A 14 mm suction pipe is held upright on a pump's flat pad by this piece, which also closes the pipe's O-ring seat, 19.5 mm across. From the pipe's axis, two M6 screws stand 2.5 mm to the rear and 17.5 mm to either side. A 10 mm pressure pipe passes 62.5 mm to one side, its near flank 15.4 mm forward at the pad's level and leaning away above, 31 degrees from upright; while its fitting is tightened it swings rearward with up to 500 N and must be stopped at once. The suction side sees no more than about 1 bar, and 60,000 are needed each year.

Flat work with three holes at this volume is a stamping: S355 strip, pierced and blanked in a progressive die, with the pipe's hole as pilot.

The strip is 5 mm thick. That gives the 14.1 mm hole a 5 mm length for brazing the pipe, and a stiff lid over the O-ring. The screw holes are 6.6 mm and keep over 4 mm of metal to the edge.

One end grows into a tail that reaches 64 mm to the side. Its front edge stands 15.1 mm forward of the pipe's axis, 0.3 mm short of the pressure pipe, so the pipe meets it almost at once. At the nearer screw, 500 N acts on a lever of about 45 mm; in a section 24 mm wide, less the screw's hole, this gives about 55 MPa. But the pipe leans, so its flank also lifts the tail, with up to 500 N x tan 31° = 300 N if friction is left out. On the same lever this bends the 5 mm thickness with about 190 MPa, which makes 245 MPa in all, and S355 yields at 355 MPa. A strip of 4 mm DC01 would see about 365 MPa and can yield from 140 MPa: its tail would bend up and let the pipe swing on.

The model, in CadQuery:

```python
"""Suction flange. x runs forward and y toward the pressure pipe; the suction pipe's axis is at x = 21.5, y = 0, and the pad at z = 0."""

import cadquery as cq

PIPE_X = 21.5
PIPE_D = 14
BRAZE_GAP = 0.1  # on precision tube, EN 10305-1
FLANGE_PLATE_T = 5  # of S355: the pressure pipe leans, and lifts the tail as well
SCREW_X = 19
SCREW_Y = 17.5
SCREW_HOLE = 6.6
FLANGE = [(6.7, 0, 14), (12.7, -25.2, 7), (24.6, -25.2, 7), (35, 0, 14), (30.5, 38, 20), (36.6, 55, 6), (36.6, 64, 2),
          (15.8, 64, 4)]  # its tail stops the pressure pipe when the banjo bolt is tightened

flange = cq.Workplane("XY").polyline([c[:2] for c in FLANGE]).close().extrude(FLANGE_PLATE_T)
for x, y, radius in FLANGE:
    corner = cq.selectors.NearestToPointSelector((x, y, FLANGE_PLATE_T / 2))
    flange = flange.edges("|Z").edges(corner).fillet(radius)

flange = (
    flange.faces(">Z").workplane(origin=(0, 0, 0))
    .pushPoints([(PIPE_X, 0)])
    .hole(PIPE_D + BRAZE_GAP)
    .faces(">Z").workplane(origin=(0, 0, 0))
    .pushPoints([(SCREW_X, -SCREW_Y), (SCREW_X, SCREW_Y)])
    .hole(SCREW_HOLE)
)

result = flange
```
